At one end of a belt conveyor, a plate on each side must hold the fixed axle of a drum motor, which reacts up to 10 N m and pulls the belt with about 320 N. From the conveyor's end and the axle's height, the axle lies 33 mm in; it is 25 mm thick with level flats 20 mm apart, and ends 12 mm outside the 68 mm high side, which is slotted for it. M6 threads wait behind the side at 16 and 81 mm from the end, 19 mm above and below. The belt is tensioned at the other end only, the room is dry, and 600 plates are needed a year.

Since nothing has to slide here, a closed eye can hold the axle, and the plate simply goes on over its end. The eye follows the axle's shape: 25.4 mm round with flats 20.4 mm apart. It therefore sets the place and stops the axle from turning.

The plate is laser cut from 10 mm stainless, which leaves 2 mm of axle showing. If each plate takes half of the torque, the edges of the 15 mm wide flats see about 5 / 0.015 = 330 N, spread over that thickness.

The outline is 90 × 56 mm, inside the side's height, with 17.8 mm of metal above and below the eye. Four 6.6 mm holes take the M6 bolts. They are narrower than the plate is thick, so we drill them.

CAD program (FreeCAD, mm):

```python
"""Drum plate."""

import math

import FreeCAD as App
import Part
from FreeCAD import Vector


def grid(xs, ys):
    return [(x, y) for x in xs for y in ys]


def both(size):
    return (-size, size)


CLEAR = {3: 3.4, 4: 4.5, 5: 5.5, 6: 6.6, 8: 9, 10: 11, 12: 13.5}
ROLLER_IN = 33
TAKE_UP, TAKE_UP_T, TAKE_UP_SLOT, TAKE_UP_HOLES = (90, 56), 10, (71, 20.4), grid((-81, -16), both(19))
SPINDLE_D = 25


def bore(d, z0, z1, at):
    return [Part.makeCylinder(d / 2, z1 - z0, Vector(x, y, z0)) for x, y in at]


def slab(length, width, radius, z0, z1, at):
    x, y = at
    box = Part.makeBox(length, width, z1 - z0, Vector(x - length / 2, y - width / 2, z0))
    corners = [e for e in box.Edges if e.BoundBox.ZLength > (z1 - z0) / 2]
    return box.makeFillet(radius, corners)


def make_drum_plate():
    """Holds the drum motor's axle by its flats, in a closed eye; the belt is taken up at the idler only."""
    r = SPINDLE_D / 2 + 0.2
    y = TAKE_UP_SLOT[1] / 2
    x = math.sqrt(r**2 - y**2)
    a, b = Vector(-ROLLER_IN - x, -y, 0), Vector(-ROLLER_IN + x, -y, 0)
    c, d = Vector(-ROLLER_IN + x, y, 0), Vector(-ROLLER_IN - x, y, 0)
    outline = Part.Wire([
        Part.LineSegment(a, b).toShape(),
        Part.Arc(b, Vector(-ROLLER_IN + r, 0, 0), c).toShape(),
        Part.LineSegment(c, d).toShape(),
        Part.Arc(d, Vector(-ROLLER_IN - r, 0, 0), a).toShape(),
    ])
    eye = Part.Face(outline).extrude(Vector(0, 0, TAKE_UP_T))

    plate = slab(*TAKE_UP, 8, 0, TAKE_UP_T, (-TAKE_UP[0] / 2, 0))
    return plate.cut([eye] + bore(CLEAR[6], 0, TAKE_UP_T, TAKE_UP_HOLES))


result = make_drum_plate()
Part.show(result)
```
